All plug-in leads of a palletizing robot enter through one plate at the rear of its base. Please design that plate; we build 500 robots a year.

It covers an opening of 404 × 88 mm and is held by eight M6 screws. From the opening's centre they lie at X ±70 and ±208, Y ±53.

It carries:
- a 400 V power socket whose body needs a 113 × 36 window, with a 140 × 44 flange and four M4 screws at ±65, ±16 from its centre;
- two round signal sockets, M25×1.5, with Ø34 flanges;
- an air coupling, M16×1.5, with a Ø24 flange.

None of these comes with a nut. Leave room for a hand between plugs. The room behind is closed below by the pedestal, except for six 6.6 mm holes that let water out, but open above through the waist's cable sleeve. The circuit boards in it have a sealed box, and each socket seals itself. The plate gets wet, and somebody will pull a plug sideways or outward with 300 N.

With no nuts supplied, the plate itself must hold the threads, so they set its thickness. At 4.76 mm, M25×1.5 gets three turns and M4 nearly seven.

Mild steel sheet is laser-cut to 440 × 124 with R8 corners, tapped and painted, with the threads plugged against the paint. Because the plate carries a 400 V socket, a toothed washer under one M6 screw's head must bite through the paint and earth it, through the screw and an unpainted thread, to the base, which has the earth stud. A pull of 300 N at a signal socket, over the 106 between screw rows, gives 300 × 106 / 4 = 8,000 N mm. A strip 60 wide, less the 25 hole, then sees about 60 MPa, and a sideways pull 80 out some 90, far below yield.

The power socket sits at X −105, the signal sockets at 40 and 100, and the air coupling at 155. That leaves 58 between the power socket's flange and the first signal socket's, and 26 between the two signal flanges. The screw holes are 7 mm, which takes up the scatter of tapped holes in a large neighbour. There is no gasket, because water can reach the space behind through the cable sleeve anyway, and the boards and sockets there are sealed.

The part in FreeCAD (millimetres):

```python
"""Connector plate."""

import FreeCAD as App
import Part
from FreeCAD import Vector

PANEL = (440, 124)
SHEET = 4.76


def grid(xs, ys):
    return [(x, y) for x in xs for y in ys]


def pair(v):
    return -v, v


def drilled(d, depth, points):
    return [Part.makeCylinder(d / 2, depth + 2, Vector(x, y, -1)) for x, y in points]


def centred(w, h, r, thick):
    """A plate centred on the origin, with its upright edges rounded."""
    plate = Part.makeBox(w, h, thick, Vector(-w / 2, -h / 2, 0))
    upright = [e for e in plate.Edges if e.BoundBox.ZLength > thick / 2]
    return plate.makeFillet(r, upright)


PANEL_BOLTS = grid((-208, -70, 70, 208), pair(PANEL[1] / 2 - 9))
POWER_SOCKET_X, POWER_WINDOW, POWER_BOLTS = -105, (113, 36), grid(pair(65), pair(16))  # housing size 24 B
ROUND_SOCKETS, AIR_INLET = grid((40, 100), [0]), [(155, 0)]


def shifted(points, at):
    return [(x + at[0], y + at[1]) for x, y in points]


PANEL_THREADS = [*drilled(4, SHEET, shifted(POWER_BOLTS, (POWER_SOCKET_X, 0))),
                 *drilled(25, SHEET, ROUND_SOCKETS), *drilled(16, SHEET, AIR_INLET)]
cuts = [*drilled(7, SHEET, PANEL_BOLTS), *PANEL_THREADS]
window = centred(*POWER_WINDOW, 3, SHEET + 2).translated(Vector(POWER_SOCKET_X, 0, -1))

body = centred(*PANEL, 8, SHEET)
result = body.cut([window, *cuts])
Part.show(result)
```
